- Carries one side of a table at which a patient sits, and the end of a cross beam that bears two robots.
- Datum: x forward, z from the floor, in mm; the part is centred on its column.
- Steel column behind: front face x = 465, 40 wide, running past above and below.
- Table: underside z = 748, 12 thick, front edge x = 1323. It is fixed from below and must come off for transport.
- Cross beam: rests at z = 748, centred on x = 505. One M8 bolt clamps it from below through a welded-in tube 22 across.
- Loads: 348 N down at x = 1323 from a lean on the table's corner; up to 1.2 kN down at x = 505; 70 N down at x = 970 from half the table's own weight.
- Knees and wheelchair arms pass beside it; keep above z = 690.
- Indoors. 50 a year.

The beam is a cantilever from the column, so bending at its root sets the section. With the beam's own 23 N, the loads give 348 × 0.858 + 1,200 × 0.04 + 70 × 0.505 + 23 × 0.351 = 390 N m. A 40 × 40 × 3 mm tube has a modulus of about 4,660 mm³ and sees 84 MPa. S235 tube is sawn, drilled in a jig, welded to the column and coated with the frame.

The 22 mm hole at x = 505 is the weak section. Without counting the welded-in tube, about 2,400 mm³ remain for 324 N m, or 135 MPa against 235.

The beam is 702 mm long and stops 156 mm short of the table's edge, away from the user. Its end sinks about 2.7 mm under the full corner load.

Three table screws pass at x = 740, 930 and 1120. The lower wall has 13 mm holes and the upper 4.5 mm, so heads and washers go up inside and clamp only the top wall. No table screw hangs below z = 708.

CAD program (build123d, mm):

```python
"""Table beam."""

from build123d import *

X = Vector(1, 0, 0)
Z = Vector(0, 0, 1)
CLEAR = {3: 3.4, 4: 4.5, 5: 5.5, 6: 6.6, 8: 9}
TUBE = 40
TUBE_WALL = 3
TUBE_R = 5
CRUSH_D = 22
COLUMN_X = 385
COLUMN_W = 80
TABLE_Z = 760
TABLE_T = 12
TABLE_BEAM_Z, TABLE_BEAM_END, TABLE_SCREWS = TABLE_Z - TABLE_T - TUBE, 1167, (740, 930, 1120)
ROBOT_BEAM_XS = (300, 505)


def facing(point, way):
    return Location(Plane(origin=point, z_dir=way))


def along_x(sketch, x0, x1, mode=Mode.ADD):
    extrude(Plane.YZ.offset(x0) * sketch, amount=x1 - x0, dir=X, mode=mode)


def boss(d, points, way, height, mode=Mode.ADD):
    with Locations(*[facing(p, way) for p in points]):
        Cylinder(d / 2, height, align=(Align.CENTER, Align.CENTER, Align.MIN), mode=mode)


def drill(d, points, way, depth):
    boss(d, points, way, depth, Mode.SUBTRACT)


def tube_section(width, height, u=0, v=0):
    with BuildSketch() as sketch:
        with Locations((u, v)):
            RectangleRounded(width, height, TUBE_R)
            RectangleRounded(width - 2 * TUBE_WALL, height - 2 * TUBE_WALL, TUBE_R - TUBE_WALL, mode=Mode.SUBTRACT)
    return sketch.sketch


with BuildPart() as beam:
    along_x(tube_section(TUBE, TUBE, 0, TABLE_BEAM_Z + TUBE / 2), COLUMN_X + COLUMN_W, TABLE_BEAM_END)
    drill(CRUSH_D, [(ROBOT_BEAM_XS[1], 0, TABLE_BEAM_Z)], Z, TUBE)
    drill(CLEAR[4], [(x, 0, TABLE_BEAM_Z) for x in TABLE_SCREWS], Z, TUBE)
    drill(13, [(x, 0, TABLE_BEAM_Z) for x in TABLE_SCREWS], Z, TUBE_WALL)

result = beam.part
```
